Keeps one end of a toothed belt from climbing out of its grooves.

- The belt end lies teeth down on a grooved land, 31 wide. The land stands 2.85 above flat decks on both sides; the belt's back is 1.5 above the land. Groove pitch 5, the first groove 2.5 from the holder's middle, the last 47.5.
- Belt pull up to 952 N, rising and falling thousands of times a day.
- Decks: M4 threads 8.5 deep, at 15 and 41 from the holder's middle, 20 either side of the belt's centre line.
- Room: from 4.5 to 55 along the belt, 54 wide, 19 above the decks, where a steel strip passes.
- 600 a year; fitted with a hex key from above.

If the clamp pressed only on the belt, its force would depend on how hard the fitter pulls the screws. So its two legs land on the decks, and the channel's depth sets the squeeze: the roof is 4.15 mm above the decks, the belt's back 4.35 mm, so the belt is pressed by 0.2 mm every time.

It is 44 mm long and covers nine of the ten grooves, which spreads 952 N to 106 N a tooth. The 31.3 mm channel clears the land by 0.15 mm each side.

Milled 6061 suits this plain bridge. Above the belt it is 5.15 mm thick. The four M4 heads are sunk 4.1 mm, so nothing stands proud under the passing strip, and 5.2 mm of leg remains under each head.

The model, in CadQuery:

```python
"""Belt clamp. x runs along the belt from the clamp's middle, which lies 28 from the holder's; the decks are at z = 53.5."""

import math
import cadquery as cq


def symmetric(half):
    """A closed outline from its right half."""
    return [*half, *[(-u, v) for u, v in reversed(half)]]


def grid(us, vs):
    return [(u, v) for v in vs for u in us]


def both(size, about=0):
    return (about - size, about + size)


CLEAR = {3: 3.4, 4: 4.5, 5: 5.5, 6: 6.6, 8: 9}
HOLDER_DECK = 53.5
LAND_W = 31
CLAMP_L = 44
CLAMP_W = 49.6
CLAMP_TOP = 62.8
CLAMP_SCREW_Y = 20
CLAMP_COUNTERBORE = (7.4, 4.1)
CLAMP_CHANNEL, CLAMP_SQUEEZE = LAND_W + 0.3, 0.2
CLAMP_SCREWS = grid(both(13), both(CLAMP_SCREW_Y))
BELT_PITCH = 5
PITCH_LINE = 0.57
BELT_BACK = 1.5
MAIN_TEETH = 20


def tip_d(teeth):
    return teeth * BELT_PITCH / math.pi - 2 * PITCH_LINE


DRIVE_Z = 41
BELT_LAND = DRIVE_Z + tip_d(MAIN_TEETH) / 2  # the toothed side of the upper strand
CLAMP_ROOF = BELT_LAND + BELT_BACK - CLAMP_SQUEEZE

clamp = (
    cq.Workplane("YZ")
    .polyline(symmetric([
        (CLAMP_CHANNEL / 2, CLAMP_ROOF),
        (CLAMP_CHANNEL / 2, HOLDER_DECK),
        (CLAMP_W / 2, HOLDER_DECK),
        (CLAMP_W / 2, CLAMP_TOP),
    ]))
    .close()
    .extrude(CLAMP_L / 2, both=True)
    .faces(">Z")
    .workplane(origin=(0, 0, CLAMP_TOP))
    .pushPoints(CLAMP_SCREWS)
    .cboreHole(CLEAR[4], *CLAMP_COUNTERBORE)
)

result = clamp
```
